Design the pinion that passes a gearmotor's torque to the track wheel of a pool cleaner. Measured from the machine's centre plane along the shaft, the wheel's 51-tooth external gear, module 1.5 and 20 degrees, lies from 143 to 151 mm, with its axis 51 mm from the shaft's. The steel shaft is 8 mm thick with two flats, 6 mm across, from 137.3 to 147 mm, and is tapped M3 in its end. A bearing's flange ends at 137 mm and the wheel's web begins at 151 mm, so screw head and washer must lie between them too. The pinion turns at 69 rpm and carries up to 1.33 N m, in chlorinated water with some sand and without grease. 100,000 a year.

The centre distance leaves 17 teeth: 51 = 1.5 x (51 + 17)/2. Acetal runs without grease and hardly swells in water, and injection moulding gives teeth and bore in one shot.

At 1.33 N m the teeth carry 1.333/0.01275 = 105 N. Over the 7 mm of face shared with the wheel's gear the root sees about 33 MPa. Sharp corners at the tooth roots would at least double this, to 66 MPa or more, and acetal yields at about 65. The roots therefore have a radius of 0.4 mm: it lowers the peak to about 53 MPa, and the tips of the wheel's teeth clear it. The teeth are 8 mm wide, from 142 to 150 mm, and a 13 mm hub carries the bore on to 137.3 mm, for a longer grip on the flats. After the lead-in, 7.7 mm of flat remains, and peak pressure there is near 37 MPa.

The outer face is sunk 3 mm, so that a 9 mm washer and a button-head M3 screw stay below it and clear the wheel's web. Grooves 2.5 mm deep on both faces leave a 3 mm web between hub and rim; a solid gear would sink and pull the teeth out of round.

CAD program (CadQuery, mm):

```python
"""Pinion. Slips on to the shaft's two flats, and is held by a screw and washer that lie sunk in its face."""

import math
import cadquery as cq

DRAFT = math.tan(math.radians(1))
MODULE = 1.5
PINION_TEETH = 17
BACKLASH = 0.3
ROOT_R = 0.4  # sharp roots would bring the acetal to its yield stress
GEAR_IN, GEAR_OUT = 142, 150
SHAFT_D, SHAFT_FLAT, PINION_IN, PINION_SEAT = 8, 3, 137.3, 147


def polar(r, degrees):
    return (r * math.cos(math.radians(degrees)), r * math.sin(math.radians(degrees)))


def peg(d, z0, z1, draft=0.0):
    """A round boss or hole of diameter d at z0, which narrows toward z1."""
    return turned([(0, z0), (d / 2, z0), (d / 2 - draft * abs(z1 - z0), z1), (0, z1)])


def turned(profile):
    """A body of revolution about Z from (r, z) corners."""
    return cq.Workplane("XZ").polyline(profile).close().revolve(360, (0, 0, 0), (0, 1, 0))


def gear_blank(teeth):
    """Involute teeth, 20 degrees, with rounded roots; the first points along +X."""
    pitch = MODULE * teeth / 2
    base, root, tip = pitch * math.cos(math.radians(20)), pitch - 1.25 * MODULE, pitch + MODULE

    def involute(r):
        return math.sqrt((r / base) ** 2 - 1) - math.acos(base / r)

    def half(r):
        inv = involute(r) if r > base else 0
        return math.degrees((math.pi * MODULE - BACKLASH) / (4 * pitch) + involute(pitch) - inv)

    def at(r, side, k):
        return polar(r, k * 360 / teeth + side * half(r))

    middle = (base + tip) / 2
    gear = cq.Workplane("XY", origin=(0, 0, GEAR_IN)).moveTo(*at(root, -1, 0))
    for k in range(teeth):
        if k:
            gear = gear.lineTo(*at(root, -1, k))
        gear = (
            gear.lineTo(*at(base, -1, k))
            .threePointArc(at(middle, -1, k), at(tip, -1, k))
            .lineTo(*at(tip, 1, k))
            .threePointArc(at(middle, 1, k), at(base, 1, k))
            .lineTo(*at(root, 1, k))
        )
    return (
        gear.close()
        .extrude(GEAR_OUT - GEAR_IN)
        .edges("|Z")
        .filter(lambda e: math.hypot(e.Center().x, e.Center().y) < root + 0.01)
        .fillet(ROOT_R)
    )


def flatted(d, flat, z0, z1, draft=0.0):
    """A round with two flats."""
    narrowing = draft * (z1 - z0)
    flats = (
        cq.Workplane("XY", origin=(0, 0, z0))
        .rect(2 * flat, 2 * d)
        .workplane(offset=z1 - z0)
        .rect(2 * (flat - narrowing), 2 * (d - narrowing))
        .loft(ruled=True)
    )
    return peg(d, z0, z1, draft).intersect(flats)


def small_gear(hub_d):
    """17 teeth on a rim, with a web in the middle."""
    gear = gear_blank(PINION_TEETH)
    for face, way in ((GEAR_IN, 1), (GEAR_OUT, -1)):
        gear = gear.cut(turned([(hub_d / 2, face), (hub_d / 2 + 0.15, face + 2.5 * way), (8.45, face + 2.5 * way), (8.6, face)]))
    return gear


result = (
    small_gear(13)
    .union(peg(13, GEAR_IN, PINION_IN, DRAFT))
    .cut(flatted(SHAFT_D + 0.08, SHAFT_FLAT + 0.04, PINION_IN, PINION_SEAT))  # 8 mm shaft, 6 across its flats
    .cut(flatted(SHAFT_D + 0.68, SHAFT_FLAT + 0.34, PINION_IN, PINION_IN + 2, 0.15))  # lead-in
    .cut(peg(9.6, GEAR_OUT, PINION_SEAT, 2 * DRAFT))
)
```
